The bottom cover closes the underside of a small steering servo, 41 x 20 mm in plan with 1.5 mm corners, and carries its control board; 10,000 are needed a year. Measured from the centre of its underside, an aluminium frame of the same plan seats at z 4.4, with a socket 18.4 x 39.4 mm, with 1.6 mm corners and 0.8 deep, in its lower face; four 1.6 mm screws with 3 mm heads enter from below at x ±7.5, y ±18, heads seated at z 1.7; and a 16 mm motor at y -10.7 ends at z 3.5, its solder tags at 2.5. The board, 16.4 mm wide from y -0.9 to 15.8, then 9 to 17.8, has its underside at z 3.0, parts below, and is pressed down by foam, while a grommet neck of 5.4 x 3.2 mm, squeezed to 2.8 high and centred on z 4.4, passes the +y wall between flanges 1.6 mm apart.

This is a shallow tray with many small seats, so I mould it in PA6-GF30, with 1 degree of draft on the walls. A 1 mm floor leaves 2 mm under the board for its parts.

The board rests on four ledges at z 3.0, and two stops locate its end. A spigot 0.8 mm high, 0.02 mm tight a side, pushes into the frame's socket and holds the cover before the screws go in. Beside the motor the room has 8.7 mm radius and would leave the spigot about 0.5 mm at the sides and 0.3 at the end, so I interrupt it there.

Round each screw a column rises to z 5.2 and bears on the socket's floor, so the clamping force goes straight up and does not bend the floor. The head recesses are open to the case's corners. Half of the grommet's opening is cut into the +y wall, which is 1.6 mm thick to suit the flanges.

The model, in FreeCAD:

```python
"""Bottom cover."""

import math

import FreeCAD as App
import Part
from FreeCAD import Vector

CASE_W, CASE_L, CASE_R = 20, 41, 1.5
SEAM_Z = 4.4  # where the aluminium frame seats
SKIRT = 0.8  # the frame's wall round the spigot
EDGE = 0.2  # chamfer round the underside and the seam
MOUTH = 0.3  # lead-in of the spigot
DRAFT, BORE_DRAFT = 1, 0.5
INSIDE_R = 0.3  # where the walls meet the floor
PUSH = 0.02  # interference of the case spigots, a side
SCREW_X, SCREW_Y = 7.5, 18
CORNERS = [(sx * SCREW_X, sy * SCREW_Y) for sx in (1, -1) for sy in (1, -1)]
SMALL_HOLE = 1.8  # clears a 1.6 screw
FLOOR = 1
RECESS_R, RECESS_H = 2.2, 1.7  # corner recesses for the screw heads
SHELF_Z = 2.7  # roof of the recesses
COLUMN_R = 2
SPIGOT_H, SPIGOT_SIDE_GAP, SPIGOT_END_GAP = 0.8, 8, 9
MOTOR_ROOM_R = 8.7
LEDGE_X, LEDGE_W, LEDGE_YS, END_STOP_Y = 7.4, 1.2, (3.5, 13.5), -1.05
BAY_W = 16.8
BAY_Y1 = 18.9
REBATE_R = 1.6
AXIS_Y = 10.7
AT_MOTOR = (0, -AXIS_Y)
BOARD_Z = 3
NECK_W = 5.4
NECK_H = 2.8


def rectangle(x0, x1, y0, y1, z, r=0):
    """Closed wire at height z, its corners rounded to r."""
    if not r:
        return Part.makePolygon([Vector(x0, y0, z), Vector(x1, y0, z), Vector(x1, y1, z), Vector(x0, y1, z), Vector(x0, y0, z)])
    up = Vector(0, 0, 1)
    return Part.Wire([
        Part.makeLine(Vector(x0 + r, y0, z), Vector(x1 - r, y0, z)),
        Part.makeCircle(r, Vector(x1 - r, y0 + r, z), up, 270, 360),
        Part.makeLine(Vector(x1, y0 + r, z), Vector(x1, y1 - r, z)),
        Part.makeCircle(r, Vector(x1 - r, y1 - r, z), up, 0, 90),
        Part.makeLine(Vector(x1 - r, y1, z), Vector(x0 + r, y1, z)),
        Part.makeCircle(r, Vector(x0 + r, y1 - r, z), up, 90, 180),
        Part.makeLine(Vector(x0, y1 - r, z), Vector(x0, y0 + r, z)),
        Part.makeCircle(r, Vector(x0 + r, y0 + r, z), up, 180, 270),
    ])


def disc(at, d, z, h, taper):
    """Round block from z to z + h, narrowing by the taper on the way."""
    r = d / 2
    return Part.makeCone(r, r - abs(h) * math.tan(math.radians(taper)), abs(h), Vector(at[0], at[1], z), Vector(0, 0, h))


def panel(x0, x1, y0, y1, z, h, r=0, taper=0):
    """Block from z to z + h, narrowing by the taper on the way."""
    x0, x1 = sorted((x0, x1))
    y0, y1 = sorted((y0, y1))
    start = rectangle(x0, x1, y0, y1, z, r)
    if not taper:
        return Part.Face(start).extrude(Vector(0, 0, h))
    g = abs(h) * math.tan(math.radians(taper))
    end = rectangle(x0 + g, x1 - g, y0 + g, y1 - g, z + h, r - g if r else 0)
    return Part.makeLoft([start, end], True, True)


def outline(z, h, inset=0, r=CASE_R, taper=0):
    return panel(inset - CASE_W / 2, CASE_W / 2 - inset, inset - CASE_L / 2, CASE_L / 2 - inset, z, h, r, taper)


def corner_patch(corner, r, z):
    """From a radius round a case screw out past the corner of the case, z down to 0."""
    x, y = corner
    sx, sy = x / SCREW_X, y / SCREW_Y
    return panel(x - sx * r, x + sx * 8, y - sy * r, y + sy * 8, z, -z, r, -DRAFT)


def edges_at(shape, z):
    return [e for e in shape.Edges if all(abs(v.Z - z) < 1e-4 for v in e.Vertexes)]


top, w = SEAM_Z + SPIGOT_H, BAY_W / 2

room = panel(-w, w, -BAY_Y1, BAY_Y1, top, FLOOR - top, 1, DRAFT)
room = room.makeFillet(INSIDE_R, edges_at(room, FLOOR))
for corner in CORNERS:
    room = room.cut(corner_patch(corner, RECESS_R + 1, SHELF_Z))
    room = room.cut(corner_patch(corner, COLUMN_R, top))
room = room.fuse(disc(AT_MOTOR, 2 * MOTOR_ROOM_R, top, SHELF_Z - top, DRAFT)).removeSplitter()
for side in (1, -1):  # ledges under the board, and its end stops
    for y in LEDGE_YS:
        room = room.cut(panel(side * LEDGE_X, side * CASE_W / 2, y - LEDGE_W / 2, y + LEDGE_W / 2, BOARD_Z, -BOARD_Z, taper=-DRAFT))
    room = room.cut(panel(side * LEDGE_X, side * CASE_W / 2, END_STOP_Y - LEDGE_W, END_STOP_Y, SEAM_Z, -SEAM_Z, taper=-DRAFT))

cover = outline(SEAM_Z, -SEAM_Z, taper=DRAFT)
cover = cover.makeChamfer(EDGE, edges_at(cover, 0) + edges_at(cover, SEAM_Z))
spigot = outline(SEAM_Z, SPIGOT_H, SKIRT - PUSH, REBATE_R)
spigot = spigot.makeChamfer(MOUTH, edges_at(spigot, top))
# The spigot stops where the motor leaves it no wall.
spigot = spigot.cut(panel(-CASE_W, CASE_W, -AXIS_Y - SPIGOT_SIDE_GAP / 2, -AXIS_Y + SPIGOT_SIDE_GAP / 2, SEAM_Z, SPIGOT_H))
spigot = spigot.cut(panel(-SPIGOT_END_GAP / 2, SPIGOT_END_GAP / 2, -CASE_L, -AXIS_Y, SEAM_Z, SPIGOT_H))
cover = cover.fuse(spigot).removeSplitter()
cover = cover.cut(room)
for corner in CORNERS:
    cover = cover.cut(corner_patch(corner, RECESS_R, RECESS_H))
    cover = cover.cut(disc(corner, SMALL_HOLE, RECESS_H, top, -BORE_DRAFT))
cover = cover.cut(panel(-NECK_W / 2, NECK_W / 2, BAY_Y1 - 1, CASE_L, SEAM_Z - NECK_H / 2, NECK_H, taper=-DRAFT))

result = cover.removeSplitter()
Part.show(result)
```
